Three of these posts hold the pierced screen of a small automaton 16.8 mm above a 1.6 mm brass plate, which has a 2.0 mm hole for each; that makes 900 a year. The screen is 1.0 mm thick with 1.8 mm holes, must come off from above for service, and carries the hinge of a lid that visitors push, so one post may have to take the whole 5 N sideways at its top. Other levers move around the posts, which leaves each a clear circle of 4 mm, and nothing may stand out below the plate.

A round post with a shoulder at each working height is plain lathe work, in free-cutting brass bar.

The body is 3 mm in diameter and exactly 16.8 long between plate and screen. Below it a spigot of 2.02 mm presses into the 2.0 hole. It is 1.6 long, so it ends flush with the plate's underside.

The spigot is the weakest section. With 5 N at the top the moment is 5 × 16.8 = 84 N mm, and 84 / 0.81 gives 104 MPa, which drawn brass bar carries.

The screen's 1.8 mm holes suit M1.6 screws. The top is tapped M1.6 in a hole 2.8 deep: a 3 mm screw enters 2 mm after passing the screen and doesn't bottom. A wall of 0.7 mm remains round the thread.

CAD program (CadQuery, mm):

```python
"""Grille pillar."""

import cadquery as cq

GRILLE_Z = 39.4
PLATE_T = 1.6
UPPER_Z = 21
UPPER_TOP = UPPER_Z + PLATE_T
GRILLE_TAP = 2.8
GRILLE_PILLAR = [(2.02, PLATE_T), (3, GRILLE_Z - UPPER_TOP)]


def total(steps):
    return sum(length for _, length in steps)


def drilled(z, d, depth):
    """A blind hole with the drill's point."""
    return (
        cq.Workplane("XZ")
        .polyline([(0, z), (d / 2, z), (d / 2, z - depth), (0, z - depth - 0.3 * d)])
        .close()
        .revolve(360, (0, 0), (0, 1))
    )


edge = 0.1  # a lead-in at each end and shoulder
(spigot_d, spigot_length), (shaft_d, shaft_length) = GRILLE_PILLAR

spigot = cq.Workplane("XY").circle(spigot_d / 2).extrude(spigot_length).faces("<Z").edges().chamfer(edge)
shaft = (
    cq.Workplane("XY")
    .workplane(offset=spigot_length)
    .circle(shaft_d / 2)
    .extrude(shaft_length)
    .faces("|Z")
    .edges()
    .chamfer(edge)
)

result = spigot.union(shaft).cut(drilled(total(GRILLE_PILLAR), 1.6, GRILLE_TAP))
```
